Radio suppression in a generator's voltage regulator needs a connection to the generator's frame. A lead from the frame pushes onto this part, which stands on the regulator's circuit board.

- The lead ends in a standard receptacle for a 6.3 x 0.8 mm tab (IEC 61210), with a detent.
- The board is 1.6 mm thick, with two 1.6 mm plated holes 5 mm apart.
- Resin covers the board to 4.5 mm. The receptacle must stay clear of it.
- Pushing on or pulling off takes up to 80 N, along the tab.
- The current is tiny: only what a suppression capacitor passes.
- Damp air up to 40 °C, with vibration.
- 20,000 pieces a year.

The receptacle fixes the upper end at 6.3 x 0.8 mm, so the whole part is a flat blank of 0.8 mm brass C260. At this volume it is stamped, then tinned for soldering and against damp.

The contact length is 7.8 mm. Its corners are chamfered by 1 mm, and both faces are bevelled to 0.4 mm at the tip, which guides the receptacle on. A 1.7 mm hole, 4.5 mm below the tip, takes the detent.

Below the contact the blank widens to 7.6 mm, and this shoulder stops the receptacle. The tip is 18 mm above the board, so the shoulder lies at 10.2 mm, 5.7 mm clear of the resin.

Two legs 1.2 mm wide fit the holes: their diagonal is 1.44 mm. Together they have 1.92 mm², so an 80 N pull gives about 42 MPa. The body's lower edge rests on the board and takes the push.

CAD program (build123d, mm):

```python
"""Frame tab."""

from functools import cache
from build123d import *

BARB = 0.2
TAIL = 3.2  # pins and leads below the board's top
SEAT_Z, SEAT_T = 6, 2.2
BLADE_W = 6.3
BLADE_T = 0.8
BLADE_L = 7.8
BLADE_CHAMFER = 1
BLADE_R = 0.3
TIP_T = 0.4  # both faces are bevelled to this over the chamfer's length
DETENT_D, DETENT_DOWN = 1.7, 4.5
SHOULDER_W = 7.6
SHANK_BARB_Z = SEAT_Z - SEAT_T / 2
TAB_H = 18
TAB_LEG_W = 1.2
TAB_LEG_PITCH = 5


def both_edges(half):
    return half + [(-x, z) for x, z in reversed(half)]


def contact_edge(height):
    """The +x edge of a 6.3 x 0.8 tab, from its shoulder to its tip."""
    return [(SHOULDER_W / 2, height - BLADE_L), (BLADE_W / 2, height - BLADE_L),
            (BLADE_W / 2, height - BLADE_CHAMFER), (BLADE_W / 2 - BLADE_CHAMFER, height)]


def tab_outline():
    inner, outer = (TAB_LEG_PITCH - TAB_LEG_W) / 2, (TAB_LEG_PITCH + TAB_LEG_W) / 2
    return both_edges([(inner, 0), (inner, -TAIL), (outer, -TAIL), (outer, 0), (SHOULDER_W / 2, 0), *contact_edge(TAB_H)])


def flat_contact(outline, height):
    with BuildPart() as contact:
        with BuildSketch(Plane.XZ) as flat:
            Polygon(*outline, align=None)
            fillet(flat.vertices().filter_by(lambda v: abs(v.Y - SHANK_BARB_Z) > BARB), BLADE_R)
            with Locations((0, height - DETENT_DOWN)):
                Circle(DETENT_D / 2, mode=Mode.SUBTRACT)
        extrude(amount=BLADE_T, both=True)
        with BuildSketch(Plane.YZ):
            Polygon(*both_edges([(BLADE_T / 2, -TAIL), (BLADE_T / 2, height - BLADE_CHAMFER), (TIP_T / 2, height)]), align=None)
        extrude(amount=SHOULDER_W, both=True, mode=Mode.INTERSECT)
    return contact.part


@cache
def make_frame_tab():
    return flat_contact(tab_outline(), TAB_H)


result = make_frame_tab()
```
